We need a cover that keeps chips out of a linear module's slot while its carriage runs through it, two shifts a day.

The slot is 40 mm wide in the top of a profile 1,236 long. Round it lies a recess 54.6 wide and 0.2 deep, with a magnetic tape 3.8 wide along each side, 23.5 from the middle. An end block closes each end of the profile and rises above it. Each has an M4 thread in its inner face, 5.3 above the profile's top, with a clamp bar 9 high.

The carriage lifts the cover by 12.7 mm through a channel 56 wide, over curves of 125 mm radius, and lays it down again. The cover itself doesn't travel. 120 a year.

The cover has to bend at every pass, lie flat afterwards and cling to the tapes. Stainless 430 is ferritic, so magnets hold it; the common austenitic grades would hardly stick.

At 0.2 mm it fills the recess flush. On the 125 mm curve it is stressed to 200,000 × 0.2 / 250 = 160 MPa, below yield, so it springs back flat. But the curves bend it both ways, so every pass swings each face between 160 MPa of pull and 160 MPa of push. Annealed 430 lasts at about 0.4 of its strength of 450 MPa, or 180 MPa. That margin is thin, so the cut edges must be smoothed: a notch from the laser would start a crack. At twice the thickness the stress would double to 320 MPa.

The width of 54 mm leaves 0.3 mm on each side in the recess and laps the slot by 7 mm on each side.

It is laser-cut from band. Both ends are turned up 90° at a 0.6 mm inner radius, with a 4.5 mm hole for the clamp screw. The lift takes nearly 3 mm of extra length, so the second end is turned up to suit once the strip is threaded and drawn snug. Its hole is marked from the thread and punched only then: cut beforehand, it would sit too high or too low by as much as the bend has moved, and an M4 screw in 4.5 mm has only 0.25 mm to spare.

The model, in FreeCAD:

```python
"""Cover strip. As it lies in the module, x from the carriage's middle, z from the profile's underside, 108 below its top: lifted through the carriage, with both ends turned up.

With the carriage's end caps off, a new one is threaded through the carriage, drawn snug, and its second end turned up to suit."""

import math
import FreeCAD as App
import Part
from FreeCAD import Vector

CLEARANCE = {3: 3.4, 4: 4.5, 5: 5.5, 6: 6.6}
PX = Vector(1, 0, 0)


def wave_angle(rise, span, flank):
    """The slope of a straight flank between two arcs whose radii add up to span."""
    return math.degrees(math.acos((span - rise) / math.hypot(span, flank)) - math.atan(flank / span))


def wave(start, s, radii, angle, flank):
    """Arc, flank and arc down toward side s; gives their curves and their end."""
    def normal(degrees):
        t = math.radians(degrees)
        return Vector(s * math.sin(t), 0, math.cos(t))

    crest = start - normal(0) * radii[0]
    flank_start = crest + normal(angle) * radii[0]
    flank_end = flank_start + normal(angle + 90) * flank
    valley = flank_end + normal(angle) * radii[1]
    end = valley - normal(0) * radii[1]
    return [
        Part.Arc(start, crest + normal(angle / 2) * radii[0], flank_start),
        Part.LineSegment(flank_start, flank_end),
        Part.Arc(flank_end, valley - normal(angle / 2) * radii[1], end),
    ], end


BASE_H = 108
BASE_L = 1236
IDLE_T = 40
STRIP_W, STRIP_T = 54, 0.2
STRIP_Z = BASE_H - STRIP_T
STRIP_TOP, STRIP_FLAT, STRIP_R, STRIP_FLANK, STRIP_END_R = 120.5, 66, 125, 2, 0.6  # the strip's way through the carriage
STRIP_SPAN = 2 * STRIP_R + STRIP_T
STRIP_ANGLE = wave_angle(STRIP_TOP - STRIP_Z, STRIP_SPAN, STRIP_FLANK)
BAR, BAR_Z = (56, 9, 3), 113.3
BASE_END = IDLE_T + BASE_L
CARRIAGE_X = 640

r, end_r, z = STRIP_R + STRIP_T / 2, STRIP_END_R + STRIP_T / 2, STRIP_TOP + STRIP_T / 2
ends = ((-1, IDLE_T - CARRIAGE_X), (1, BASE_END - CARRIAGE_X))
tip_z = BAR_Z + BAR[1] / 2

# the strip's underside and top, d from its middle
curves = []
for d in (-STRIP_T / 2, STRIP_T / 2):
    curves.append(Part.LineSegment(Vector(-STRIP_FLAT, 0, z + d), Vector(STRIP_FLAT, 0, z + d)))
    for s, end in ends:
        side, valley = wave(Vector(s * STRIP_FLAT, 0, z + d), s, (r + d, r - d), STRIP_ANGLE, STRIP_FLANK)
        corner_r = end_r - d
        run_end = Vector(end - s * (end_r + STRIP_T / 2), 0, valley.z)
        centre = run_end + Vector(0, 0, corner_r)
        middle = centre + Vector(s, 0, -1) * (corner_r * math.sqrt(0.5))
        upright = centre + Vector(s * corner_r, 0, 0)
        curves += side
        curves += [
            Part.LineSegment(valley, run_end),
            Part.Arc(run_end, middle, upright),
            Part.LineSegment(upright, Vector(upright.x, 0, tip_z)),
        ]
for s, end in ends:
    curves.append(Part.LineSegment(Vector(end - s * STRIP_T, 0, tip_z), Vector(end, 0, tip_z)))

outline = Part.Wire(Part.sortEdges([c.toShape() for c in curves])[0])
profile = Part.Face(outline)
profile.translate(Vector(0, -STRIP_W / 2, 0))
strip = profile.extrude(Vector(0, STRIP_W, 0))

holes = [Part.makeCylinder(CLEARANCE[4] / 2, 2, Vector(end - 1, 0, BAR_Z), PX) for s, end in ends]

result = strip.cut(holes)
Part.show(result)
```
